One hand carries a 6 kg bench pump by this handle, so it should bear four times the weight: 232 N upward, 63 mm behind its seat. The seat is an upright face with two M4 threads, one 10 mm above the other. Inside the leg, a steel plate of 9 × 20 × 3 mm lies under both screw heads. Heights count from the lower thread. The leg stands in a gap 18 mm wide. Two 8 mm gas tubes cross from 30 mm behind the seat, up to 10 mm high, and a switch box begins 101 mm behind it with its top at 37 mm. Fingers need the space between leg and box. The handle is wiped with ethanol and lives at 5 to 40 °C. Quantity: 3,000 a year.

The lift acts 63 mm behind the screws, so the handle is a bracket: a leg on the seat and a grip running back over the box. The grip's underside lies 40 mm above the lower thread, 3 mm clear of the box. About 70 mm is left for the fingers, which is tight for a large hand.

Glass-filled nylon is stiff and moulds in one shot. The section is a channel with 3 mm walls, open below so that the core can leave. At the root of the grip 232 N × 30 mm on 283 mm³ gives about 25 MPa. The inside corner has an 8 mm radius to spread it, and I allow for twice that stress there.

The leg is 17.5 mm wide at its foot and narrows upward. The seat wall is 4 mm thick. Its two 6 mm holes take steel sleeves, so the M4 screws clamp on metal and stay tight when the nylon creeps. Their 7 mm heads reach only 0.5 mm past the sleeves, so it is the steel plate under them that holds the nylon and spreads the pull to the leg's flanks. The handle must not be fitted without it.

The model, in CadQuery:

```python
"""Handle. y runs back and z up; the seat lies at y = 72 and the lower thread at z = 59."""

import cadquery as cq

LUG_Y = 72
LUG_HOLES = (59, 69)
HANDLE_SIDE = [(LUG_Y, 53), (LUG_Y, 76), (84, 114.5), (190, 113), (191, 100), (103, 99), (90, 53)]
HANDLE_FOOT_W, HANDLE_TOP_W, HANDLE_WALL, GRIP_EDGE_R, CROOK_R = 17.5, 14.5, 3, 1.2, 8
HANDLE_SEAT_T, SLEEVE_D = 4, 6  # steel sleeves through this wall keep the screws tight


def handle_hollow():
    """The channel inside the handle, open below and behind."""
    (y, foot), (_, knee), (nose, top), (tail, tail_top) = HANDLE_SIDE[:4]
    w, seat = HANDLE_WALL, y + HANDLE_SEAT_T
    section = (
        cq.Workplane("XZ", origin=(0, 200, 0))
        .polyline([(w - HANDLE_FOOT_W / 2, foot), (HANDLE_FOOT_W / 2 - w, foot), (HANDLE_TOP_W / 2 - w, top), (w - HANDLE_TOP_W / 2, top)])
        .close()
        .extrude(200)
    )
    return (
        cq.Workplane("YZ", origin=(-10, 0, 0))
        .polyline([(seat, foot), (tail + 4, foot), (tail - w, tail_top - w), (nose + 2.2, top - w), (seat, knee + 1)])
        .close()
        .extrude(20)
        .intersect(section)
        .edges()
        .filter(lambda e: e.Center().z > foot + 1)
        .fillet(1)
    )


def handle_moulding():
    foot, top = HANDLE_SIDE[0][1], HANDLE_SIDE[2][1]
    side = cq.Sketch().polygon([*reversed(HANDLE_SIDE), HANDLE_SIDE[-1]])
    for corner, radius in ((HANDLE_SIDE[2], 3), (HANDLE_SIDE[3], 3), (HANDLE_SIDE[5], CROOK_R)):
        side = side.reset().vertices(cq.selectors.NearestToPointSelector((*corner, 0))).fillet(radius)
    side.reset()
    section = (
        cq.Workplane("XZ", origin=(0, 200, 0))
        .polyline([(-HANDLE_FOOT_W / 2, foot), (HANDLE_FOOT_W / 2, foot), (HANDLE_TOP_W / 2, top), (-HANDLE_TOP_W / 2, top)])
        .close()
        .extrude(200)
    )
    return (
        cq.Workplane("YZ", origin=(-10, 0, 0))
        .placeSketch(side)
        .extrude(20)
        .intersect(section)
        .edges()
        .filter(lambda e: abs(e.Center().x) > 5 and (e.Center().z > 102 or e.Center().y < 80))
        .fillet(1.8)
        .cut(handle_hollow())
        # the long edges of the grip's underside
        .edges()
        .filter(lambda e: e.Length() > 50 and 99 < e.Center().z < 100.5)
        .fillet(GRIP_EDGE_R)
    )


sleeves = (
    cq.Workplane("XZ", origin=(0, LUG_Y + HANDLE_SEAT_T, 0))
    .pushPoints([(0, z) for z in LUG_HOLES])
    .circle(SLEEVE_D / 2)
    .extrude(HANDLE_SEAT_T)
)

result = handle_moulding().cut(sleeves)
```
